- Driven half of an overload clutch in a toy car; it turns a 4 mm steel shaft that is knurled at its seat.
- Datum: the face where both halves meet, z 0; the hub lies on the +z side.
- Other half: a loose acetal gear with six ramped grooves in its face, 0.82 mm deep, radius 4.2 to 7.2, flanks at 30° to the face.
- A spring presses the gear on with 17.5 N, and 20 N when it has moved back by 0.8 mm.
- It must slip near 0.1 N m and catch again by itself, in both directions.
- A clip on the shaft stands at z 4 and takes the thrust; the next bearing begins at z 6.5.
- 200,000 a year, pressed on by hand press.

PA6 against the acetal gear avoids rubbing a plastic on itself, and it is tough enough for a press fit on a knurl. Six dogs, 0.8 mm high, stand on the face at radius 4.4 to 7, with 30° ramps on both flanks so that the clutch slips alike either way. At 5.7 mm mean radius and friction of 0.2, the 20 N spring lets go at 20 × 5.7 × tan 41° = 100 N mm, the 0.1 N m asked. Friction moves that value, so it has to be tested with grease.

The ramps widen with the radius, so they touch along their whole length when the clutch is shut. A flange of 16 mm, 2 mm thick, backs the dogs. Behind it a narrower hub runs on to z 4, where it rests on the clip. The bore is 3.96 mm, with a chamfer at the dogs' side to lead the shaft in.

The part in build123d (millimetres):

```python
"""Clutch hub."""

import math
from build123d import *

def tan(degrees):
    return math.tan(math.radians(degrees))


WALL = 2
DRAFT = 1
LIGHT_PRESS = 0.04
SHAFT_D = 4
BEVEL_HUB_R = 3.7
CLUTCH_R = 8
CLUTCH_HUB_L = 4
CLUTCH_DOGS, CLUTCH_DOG_H, CLUTCH_RAMP, CLUTCH_DOG_R = 6, 0.8, 30, (4.4, 7)


def peg(at, d, tip, root, draft=DRAFT):
    """A boss or hole of diameter d at z = tip, growing by the draft toward z = root."""
    plane, high = Plane((*at, tip), z_dir=(0, 0, root - tip)), abs(root - tip)
    return Solid.make_cone(d / 2, d / 2 + high * tan(draft), high, plane) if draft else Solid.make_cylinder(d / 2, high, plane)


def turned(profile):
    """The outline (radius, z) revolved about z."""
    return Solid.revolve(Face(Wire.make_polygon([(r, 0, z) for r, z in profile])), 360, Axis.Z)


def clutch_dog(grow):
    """A tooth with helical ramps and ends that are round about the shaft, standing down from z = 0; it rides out of its groove under overload."""
    mean, high = sum(CLUTCH_DOG_R) / 2, CLUTCH_DOG_H + grow
    tip, root = 0.4 + grow, 0.4 + grow + high / tan(CLUTCH_RAMP)
    inner, outer = CLUTCH_DOG_R[0] - 10 * grow, CLUTCH_DOG_R[1] + 10 * grow
    ramps = Solid.make_loft([Wire.make_polygon([(r, y * r / mean, z) for y, z in ((-root, 0), (root, 0), (tip, -high), (-tip, -high))]) for r in (inner - 1, outer + 1)], ruled=True)
    return ramps & turned([(inner, -2), (outer, -2), (outer, 1), (inner, 1)]).moved(Rot(0, 0, 180))


with BuildPart() as hub:
    add([peg((0, 0), 2 * CLUTCH_R, 0, WALL, 0), peg((0, 0), 2 * BEVEL_HUB_R, CLUTCH_HUB_L, WALL)])
    with PolarLocations(0, CLUTCH_DOGS):
        add(clutch_dog(0))
    add([peg((0, 0), SHAFT_D - LIGHT_PRESS, 0, CLUTCH_HUB_L, 0), peg((0, 0), SHAFT_D - LIGHT_PRESS, 0.3, 0, 45)], mode=Mode.SUBTRACT)

result = hub.part
```
